- One of four legs under a 14 kg spraying drone. It leans 16.5 degrees from upright, out toward its skid.
- Distances run up the leg from the skid's axis:
  - a foot fitting grips it from 10 to 36 mm, with an M3 cross bolt at 25;
  - a collar on the battery tray begins at 369 mm, with its bolt at 386.7;
  - a collar under the frame ends at 479 mm, with its bolt at 461.2.
- All three fittings have 16.15 mm bores and clamp by slits. The bolts lie in the plane of the lean.
- A 3 g landing on one foot puts 412 N upward on it; the leg must not stay bent.
- Mud and pesticide; as light as possible.
- Yearly need: 800.

The lean turns 412 N into 117 N across the leg. Over the 369 mm to the tray's collar that bends it with 43 N m.

The bores call for 16 mm tube, which leaves wall and alloy to choose. With a 1 mm wall and the cross holes in the most stressed fibres, the section modulus is 121 mm³, so the stress is at most 360 MPa. That is above the yield of 6061, about 275 MPa. 7075-T6 holds, though the edges of the holes may yield locally, which a drop test must show. The tube weighs about 60 g.

It is sawn to 466 mm, from 10 to 476, so that it stands on the foot's floor and its slanting end stays 0.8 mm clear of the frame at the nearest edge. The three 3.2 mm holes are drilled in one jig, which keeps them in line, and the tube is then anodised.

The part in build123d (millimetres):

```python
"""Leg."""

import math
from build123d import *

CROSS_HOLE = 3.2
FRAME_Z = 476  # underside of the lower plate
LEG_D = 16
LEG_WALL = 1
LEG_SPLAY = 16.5
LEG_START = 10
LEG_L = 466
FOAM_D = 33
SKID_Z = FOAM_D / 2
TEE_BOLT_Z = 25
COLLAR_BOLT_Z = 18
TANK_TOP = 359
TANK_BOSS_H = 9
TRAY_T = 2
TRAY_Z = TANK_TOP + TANK_BOSS_H
TRAY_TOP = TRAY_Z + TRAY_T
CUT = Mode.SUBTRACT
UP = (Align.CENTER, Align.CENTER, Align.MIN)


def cos(angle):
    return math.cos(math.radians(angle))


def up_leg(z):
    return (z - SKID_Z) / cos(LEG_SPLAY)


LEG_BOLTS = (TEE_BOLT_Z, up_leg(TRAY_TOP) + COLLAR_BOLT_Z, up_leg(FRAME_Z) - COLLAR_BOLT_Z)


def rod(d, at, way, length, mode=Mode.ADD):
    with Locations(Plane(origin=at, z_dir=way)):
        Cylinder(d / 2, length, align=UP, mode=mode)


with BuildPart() as leg:
    rod(LEG_D, (0, 0, LEG_START), (0, 0, 1), LEG_L)
    rod(LEG_D - 2 * LEG_WALL, (0, 0, LEG_START), (0, 0, 1), LEG_L, CUT)
    for z in LEG_BOLTS:
        rod(CROSS_HOLE, (0, -LEG_D, z), (0, 1, 0), 2 * LEG_D, CUT)

result = leg.part
```
